At the robot's elbow, an aluminium forearm 19 mm thick is clamped on a steel pin of 19.98 mm and turns with it inside a fork. The forearm's bore is 24. Please design what goes between; 20 a year.

Zero is the forearm's near face, plus pointing out of it. At +3 a ball bearing begins, 20 × 42 × 12, set in the fork's cheek. Its inner ring turns with the pin, and nothing else of it may be touched. An M10 screw in the pin's end pulls this bearing, your part and the forearm against a 40 mm flange on the pin's other side, with about 20 kN.

The elbow's actuator pulls with up to 3 kN, 58 mm to one side of the forearm's middle, so 174 Nm tries to tip the forearm on the pin. Movement is slow, through 95 degrees, and outdoors.

Tipping decides the shape. The pin's flange takes most of it, on a face of 40 by 24 mm. That stays shut up to a moment of clamp × (20² + 12²) / (4 × 20) = clamp × 6.8 mm, so 174 Nm need 174 / 0.0068 = 25.6 kN. The screw gives about 20: above 136 Nm the face opens on one side, though the forearm would tip right over only at 400. So the screw must be tightened to 27 kN instead. That is 466 MPa in an M10, so it has to be of class 10.9, with a steel washer 5 mm thick to carry its head over the bearing's 20 mm bore.

The collar gets a 40 mm flange to match the pin's, but so thin a flange spreads the load only to about 30 mm. On the aluminium 27 kN make 106 MPa there, and 6061-T6 yields at about 275.

The flange is only 2 mm thick. A nose 26 mm across and 1 mm long fills the rest of the 3 mm gap and presses on the bearing's inner ring alone, while the flange stays 1 mm clear of the outer ring and the fork.

A sleeve of 24.05 by 17 mm presses into the forearm and stops 2 mm short of its far face, so it can't hold the pin's flange off. Its bore is 20.05, because the press fit closes it a little on to the pin. I turn it from C45, with bore and sleeve in one chucking so that they run true, and blacken it.

The part in build123d (millimetres):

```python
"""Elbow collar. z = 0 is the sleeve's end inside the forearm; the forearm's near face is at z = 17, and plus points out of it."""

from itertools import accumulate
from build123d import *

LEAD = 0.5  # lead-in on every turned corner
PRESS = 0.05
B6004 = (20, 42, 12)
BUSH_OD = 24
FORK_GAP = 3
ELBOW_COLLAR = [(BUSH_OD + PRESS, 17), (40, FORK_GAP - 1), (26, 1, 0)], [(B6004[0] + PRESS, 17 + FORK_GAP)]


def length_of(table):
    return sum(step[1] for step in table)


def outline(corners):
    """A polygon through (x, y) or (x, y, corner radius)."""
    with BuildSketch() as sketch:
        Polygon(*[c[:2] for c in corners], align=None)
        for x, y, r in (c for c in corners if len(c) == 3):
            fillet(sketch.vertices().sort_by_distance((x, y, 0))[0], r)
    face = sketch.face()
    return face if face.normal_at().Z > 0 else -face


def contour(table, inside=False):
    """(radius, z) along a turned table, with a chamfer on each corner that faces an end."""
    way, points = -1 if inside else 1, []
    sizes = [way * step[0] for step in table]
    for k, (step, top) in enumerate(zip(table, accumulate(s[1] for s in table))):
        r, bottom, c = step[0] / 2, top - step[1], step[2] if len(step) == 3 else LEAD
        low, high = (c * all(sizes[k] > s + 2 * c for s in others) for others in (sizes[:k], sizes[k + 1:]))
        points += [(r - way * low, bottom), (r, bottom + low)] if low else [(r, bottom)]
        points += [(r, top - high), (r - way * high, top)] if high else [(r, top)]
    return points


def section(outside, inside=None):
    """The half section of a turned piece, from z = 0 up."""
    bore = contour(inside, True) if inside else [(0, 0), (0, length_of(outside))]
    return Plane.XZ * outline(contour(outside) + bore[::-1])


def turned(outside, inside=None):
    with BuildPart() as piece:
        revolve(section(outside, inside), Axis.Z)
    return piece.part


result = turned(*ELBOW_COLLAR)
```
